We need the rear panel of a robot arm's base, 300 a year. It closes a 224 x 126 mm opening and carries everything electrical that enters. Hirers plug and unplug there often, pushing with about 200 N.

From the opening's centre, x right and y up, seen from outside:
- Base: M6 threads at x -123, 0, 123 and y ±74. Its flat face runs 138 mm to each side, and 95 up and down.
- Power connector: body 112 x 35 at (-30, 32), M4 screws at x -95, 35 and y 16, 48.
- Signal connector: body 65 x 35 at (-52, -32), M4 at x -93.5, -10.5 and y -48, -16.
- Battery box outside: M4 at (96, ±43).
- Battery distributor inside: its 8 x 34 nose looks through at (57.35, 0), M4 at (57.35, ±34).
- Cable hood inside: M4 at x -99, 83 and y ±32.
- Earth lug inside: M6 at (16, -38).

Fitters must be able to remove each item without reaching behind for a nut.

Seventeen screws have to hold in the panel itself, because nobody can reach a nut behind it. That settles the thickness. I take 6.35 mm S235 plate and tap it directly: an M4 thread is then 1.6 diameters long and the M6 earth thread just over one. Thin sheet would need a pressed-in nut at every place.

The outline is 268 x 170 mm with 8 mm corners. It overlaps the opening by 22 mm all round, which leaves room for the six 6.6 mm holes of the base screws and stays inside the flat face.

Laser cutting gives the outline, both connector windows and the slot for the distributor in one flat blank. The slot is 9 x 35 mm, half a millimetre clear of the nose on each side. The threaded holes are drilled and tapped afterwards. There are no bends, so the gasketed box and hood both find a flat face.

CAD program (CadQuery, mm):

```python
"""Connector panel."""

import cadquery as cq


def grid(xs, ys):
    return [(x, y) for x in xs for y in ys]


PANEL_SIZE = (268, 170)
PANEL_THICK = 6.35
PANEL_CLEAR = 6.6
PANEL_SCREWS = grid((-123, 0, 123), (-74, 74))
POWER_BODY, POWER_AT = (112, 35), (-30, 32)
POWER_SCREWS = grid((-95, 35), (16, 48))
SIGNAL_BODY, SIGNAL_AT = (65, 35), (-52, -32)
SIGNAL_SCREWS = grid((-93.5, -10.5), (-48, -16))
HOOD_AT = -8
HOOD_SCREWS = grid((HOOD_AT - 91, HOOD_AT + 91), (-32, 32))
CELL_LENGTH = 61.5  # the largest D cell of IEC 60086
CELL_AT = 96
CELL_ROOM_LENGTH = CELL_LENGTH + 1.8
LEAD_ROOM = (44, 14)
LEAD_ROOM_AT = (CELL_ROOM_LENGTH + LEAD_ROOM[1]) / 2
CELL_SCREWS = [(CELL_AT, -43), (CELL_AT, 43)]
DIVIDER_AT = CELL_AT - LEAD_ROOM_AT
DIVIDER_NOSE = (34, 8)
DIVIDER_SCREWS = [(DIVIDER_AT, -34), (DIVIDER_AT, 34)]
EARTH_SCREW = [(16, -38)]

# thread size and places of the tapped holes
PANEL_TAPS = [
    (4, POWER_SCREWS + SIGNAL_SCREWS + CELL_SCREWS + DIVIDER_SCREWS + HOOD_SCREWS),
    (6, EARTH_SCREW),
]


def panel(width, height, radius, centre=(0, 0)):
    """A plate with round corners, as thick as the panel."""
    return (
        cq.Workplane("XY")
        .center(*centre)
        .rect(width, height)
        .extrude(PANEL_THICK)
        .edges("|Z")
        .fillet(radius)
    )


part = (
    panel(*PANEL_SIZE, 8)
    .cut(panel(*POWER_BODY, 3, POWER_AT))
    .cut(panel(*SIGNAL_BODY, 3, SIGNAL_AT))
    .cut(panel(DIVIDER_NOSE[1] + 1, DIVIDER_NOSE[0] + 1, 1, (DIVIDER_AT, 0)))
)

for diameter, spots in [(PANEL_CLEAR, PANEL_SCREWS)] + PANEL_TAPS:
    part = part.faces(">Z").workplane(origin=(0, 0, 0)).pushPoints(spots).hole(diameter)

result = part
```
